Design the gear that sits outside a toy's gearbox, drives two idlers and carries a crank pin. Distances run outward from the casing's face.

- Casing: a 6.4 mm hole, 4.5 mm deep, in which the gear runs.
- Shaft: 3 mm hexagon steel, ending at 8.5 mm. It must not push through.
- Idlers: 12 teeth, module 1, 20 degrees, shift +0.4, centres at 19 mm, teeth from 3.9 to 7.6 mm. Behind them a 17.4 mm ring turns, from 0.7 to 3.9 mm.
- Crank pin: 6.5 mm from the axis, a ribbed stem for a 5 mm hole, 4.8 mm long, with a 6.4 mm collar whose inner face sits at 8.8 mm. It lines up with a tooth and a corner of the hexagon.
- A connecting rod sweeps past at 10.3 mm.

The shaft turns at 8 rpm and gives 120 mN m at stall. Rough handling puts 30 N on the pin. Light grease, no other care. We need 200,000 a year.

One piece must be gear, bearing and crank, so it is moulded in acetal, which slides well on the casing and is tough at the teeth.

A 19 mm centre distance with 12 teeth opposite asks for 26 teeth, and a shift of -0.4 balances the idler's +0.4. The teeth start at 4.8 mm, which clears the larger ring by 0.9 mm. At stall they carry 9 N (120 mN m at 13 mm).

The journal is 6.2 mm, for 0.2 mm of play, and a shoulder bears on the casing. The hexagon socket narrows to six ridges that bite over its last 5.2 mm. A step at 8.5 mm stops the shaft.

Thirty newtons on the pin make 195 mN m in the socket. A thick web therefore surrounds the whole 4.8 mm stem; it is trimmed to about 10 mm radius to clear the idlers. The pin's collar sinks into a 1.2 mm counterbore, so the flange ends at 10 mm, 0.3 mm short of the rod.

The model, in CadQuery:

```python
"""Crank gear.

Heights whose names end in _W, and half of HEX_L, count from the toy's middle plane, 19.5 mm inside the casing's face.
The last line moves the origin to that face; z runs outward.
"""

import math
import cadquery as cq


def polar(radius, angle):
    return radius * math.cos(math.radians(angle)), radius * math.sin(math.radians(angle))


HOLE = 5
PLATE = 5
BOSS_D = 7.6
DRAFT = 1
CORE_DRAFT = 0.6
LEAD_IN = 0.3
LAND = 2.6  # the length over which a seat or peg grips without draft
COUNTERBORE_D = 6.8
STEM = 4.8
KEY_AF = 4.6
MODULE, BACKLASH, PRESSURE_ANGLE = 1, 0.12, 20
CRANK_TEETH = (26, -0.4, 13.5)
CRANK_R = 6.5
CRANK_TEETH_W, CRANK_FLANGE_W, CRANK_FACE_W, FLANGE_R = 24.3, 28, 29.5, 13.7
CRANK_SEAT_W, CRANK_WEB_R = 28.3, 9.9
HEX_AF = 3
HEX_L = 56
HEX_STOP_AF = 2
HEX_BITE, HEX_CORNER_PLAY = 0.09, 0.06  # across the ridges and the corners of a socket
JOURNAL_D, JOURNAL_W, SLEEVE_D = 6.2, 15, 9
END_FLOAT = 0.2
CASE_W = 19.5
PANEL_LINE = 0.3


def hexagon(flats):
    return [polar(flats / math.sqrt(3), 60 * k) for k in range(6)]


def pad(corners, z0, z1, taper=DRAFT):
    """A prism from z0 to z1, narrowing by the taper; its sides all lie equally far from the z axis."""
    (ax, ay), (bx, by) = corners[:2]
    apothem = abs(ax * by - ay * bx) / math.dist(corners[0], corners[1])
    scale = 1 - slope(z1 - z0, taper) / apothem
    return (
        cq.Workplane("XY", origin=(0, 0, z0))
        .polyline(corners).close()
        .workplane(offset=z1 - z0)
        .polyline([(x * scale, y * scale) for x, y in corners]).close()
        .loft(ruled=True)
    )


def boss(at, d, z0, z1, taper=DRAFT):
    """A round boss or pocket, d across at z0, narrowing to z1."""
    end = d / 2 - slope(z1 - z0, taper)
    return turned([(0, z0), (d / 2, z0), (end, z1), (0, z1)], at)


def turned(profile, at=(0, 0)):
    """Revolves a profile of (r, z) about the upright through at."""
    return (
        cq.Workplane("XZ")
        .polyline(profile).close()
        .revolve(360, (0, 0, 0), (0, 1, 0))
        .translate((at[0], at[1], 0))
    )


def slope(length, angle=DRAFT):
    return abs(length) * math.tan(math.radians(angle))


def bore(at, mouth, end, d=HOLE):
    """A pin hole right through, with a lead-in at the mouth."""
    r = d / 2
    return turned([(0, mouth), (r + LEAD_IN, mouth), (r, mouth - LEAD_IN), (r, end), (0, end)], at)


def peg(at, d, root, tip):
    """A round peg: a land, then draft, then a lead-in."""
    r = d / 2 - slope(root - tip - LAND)
    return turned(
        [(0, root), (d / 2, root), (d / 2, root - LAND), (r, tip + LEAD_IN), (r - LEAD_IN, tip), (0, tip)], at
    )


def shaft_socket(mouth, end):
    """The hole for a hexagon shaft: it narrows from its mouth to six ridges, which bite over its last two lands."""
    corner, ridge = (HEX_AF + HEX_CORNER_PLAY) / math.sqrt(3), (HEX_AF - HEX_BITE) / 2
    section = [polar(ridge if k % 2 else corner, 30 * k) for k in range(12)]
    return (
        pad(section, end - 2 * LAND, end, 0)
        .union(pad(section, end - 2 * LAND, mouth, -CORE_DRAFT))
        .union(pad(hexagon(HEX_AF + 3 * LEAD_IN), mouth, mouth + 2 * LEAD_IN, 45))
    )


def involute(angle):
    return math.tan(angle) - angle


def half_tooth(module, count, shift, r):
    """Half the angle, in radians, that a tooth takes up at radius r."""
    pitch, angle = module * count / 2, math.radians(PRESSURE_ANGLE)
    half = module * (math.pi / 2 + 2 * shift * math.tan(angle) - BACKLASH) / (2 * pitch)
    return half + involute(angle) - involute(math.acos(min(pitch * math.cos(angle) / r, 1)))


def teeth(module, count, shift, tip, z0):
    """The outline, at z0, of an involute gear with a tooth on the x axis."""
    pitch = module * count / 2
    base, root = pitch * math.cos(math.radians(PRESSURE_ANGLE)), pitch - module * (1.25 - shift)
    middle, step = base + 0.4 * (tip - base), 360 / count

    def flank(r):
        return math.degrees(half_tooth(module, count, shift, r))

    outline = cq.Workplane("XY", origin=(0, 0, z0)).moveTo(*polar(root, -flank(base)))
    for k in range(count):
        at = k * step
        if k:
            outline = outline.lineTo(*polar(root, at - flank(base)))
        outline = (
            outline.lineTo(*polar(base, at - flank(base)))
            .threePointArc(polar(middle, at - flank(middle)), polar(tip, at - flank(tip)))
            .lineTo(*polar(tip, at + flank(tip)))
            .threePointArc(polar(middle, at + flank(middle)), polar(base, at + flank(base)))
            .lineTo(*polar(root, at + flank(base)))
        )
    return outline.close()


def journal(top):
    """The hub of an outer gear: it runs in the casing's wall and bears on it with a shoulder."""
    shoulder = CASE_W + END_FLOAT
    return peg((0, 0), JOURNAL_D, shoulder, JOURNAL_W).union(
        boss((0, 0), SLEEVE_D - 1.4, top, shoulder, CORE_DRAFT)
    )


def toothed_rim(gear, inside_d, z0, z1):
    return teeth(MODULE, *gear, z0).extrude(z1 - z0).cut(boss((0, 0), inside_d, z0, z1))


# round the whole stem of the crank pin, and clear of the idlers
web = boss((CRANK_R, 0), BOSS_D + 1, CRANK_FLANGE_W, CRANK_SEAT_W - STEM).intersect(
    boss((0, 0), 2 * CRANK_WEB_R + 0.1, CRANK_FLANGE_W, CRANK_SEAT_W - STEM, CORE_DRAFT)
)

# The socket of a gear on a shaft's end: a step stops the shaft, and a smaller hole goes on to the face.
socket = shaft_socket(JOURNAL_W, HEX_L / 2)
stop = pad(hexagon(HEX_STOP_AF), HEX_L / 2, CRANK_FACE_W, -DRAFT)

gear = (
    boss((0, 0), 2 * FLANGE_R, CRANK_FLANGE_W, CRANK_FACE_W)
    .edges(">Z").fillet(0.5)
    .union(journal(CRANK_FLANGE_W))
    .union(web)
    .cut(boss((CRANK_R, 0), COUNTERBORE_D, CRANK_FACE_W, CRANK_SEAT_W))
    .cut(bore((CRANK_R, 0), CRANK_SEAT_W, CRANK_SEAT_W - PLATE - 0.3))
    .cut(socket)
    .cut(stop)
    .cut(pad(hexagon(KEY_AF), CRANK_FACE_W, CRANK_FACE_W - PANEL_LINE, 15))
    .union(toothed_rim(CRANK_TEETH, 19.4, CRANK_TEETH_W, CRANK_FLANGE_W))
)

result = gear.translate((0, 0, -CASE_W))
```
